On top of a robot's turret, an opening gives access to a slip ring and its wires, and this part keeps rain out of it. The opening is a 72 mm circle on the turret's axis, with a 38 mm wide bay that reaches 45 mm forward; the flat face around it is 108 mm long and 92 mm wide between two shoulder walls, and has M3 threads 45 mm ahead of and behind the axis, 30 mm to each side. The arm's round end, 54 mm in radius, turns 5 mm above this face. Fully lowered ahead, the arm slopes 2.2° below level and leaves only 3.2 mm over the front threads, so nothing may stand higher than 4 mm at the axis and 2 mm at the front threads; the lid comes off only for service, and 100 a year are needed.

The 5 mm under the arm rules out a raised or ribbed cover. A flat 1.52 mm sheet leaves 3.5 mm to the arm's round end. With M3 button heads, 1.65 mm high, it would stand 3.2 mm up and leave nothing over the front screws when the arm is fully lowered ahead: their heads would be 1.2 mm too high. So the four holes are countersunk to 6 mm at 90° for M3 countersunk screws, which stand at most 1.9 mm above the face and leave 1.3 mm under the lowered arm.

It measures 104 × 84 mm. That covers the opening with at least 6 mm of overlap all round, enough for a bead of sealant, and stays 4 mm clear of each shoulder wall, so that it fits freely between them. The corners are rounded to 12 mm.

The sheet is 5052-H32, laser-cut with its four 3.4 mm holes, countersunk and black anodised. It carries no load and needs no bend, so beyond the countersinks there is nothing more to make.

The part in FreeCAD (millimetres):

```python
"""Turret lid."""

import FreeCAD as App
import Part
from FreeCAD import Vector

TURRET_LID_T, TURRET_LID_SCREWS = 1.52, [(x, y) for x in (-45, 45) for y in (-30, 30)]
CLEARANCE = {2.5: 2.9, 3: 3.4, 4: 4.5, 5: 5.5, 6: 6.6, 8: 9}
COUNTERSINK = 6  # across its mouth, at 90 degrees, for M3

lid = Part.makeBox(104, 84, TURRET_LID_T, Vector(-52, -42, 0))
corners = [e for e in lid.Edges if abs(e.CenterOfMass.z - TURRET_LID_T / 2) < 1e-4]
lid = lid.makeFillet(12, corners)

sink = (COUNTERSINK - CLEARANCE[3]) / 2
for x, y in TURRET_LID_SCREWS:
    lid = lid.cut(Part.makeCylinder(CLEARANCE[3] / 2, TURRET_LID_T, Vector(x, y, 0)))
    # sunk heads pass under the lowered arm
    lid = lid.cut(Part.makeCone(CLEARANCE[3] / 2, COUNTERSINK / 2, sink, Vector(x, y, TURRET_LID_T - sink)))

result = lid
Part.show(result)
```
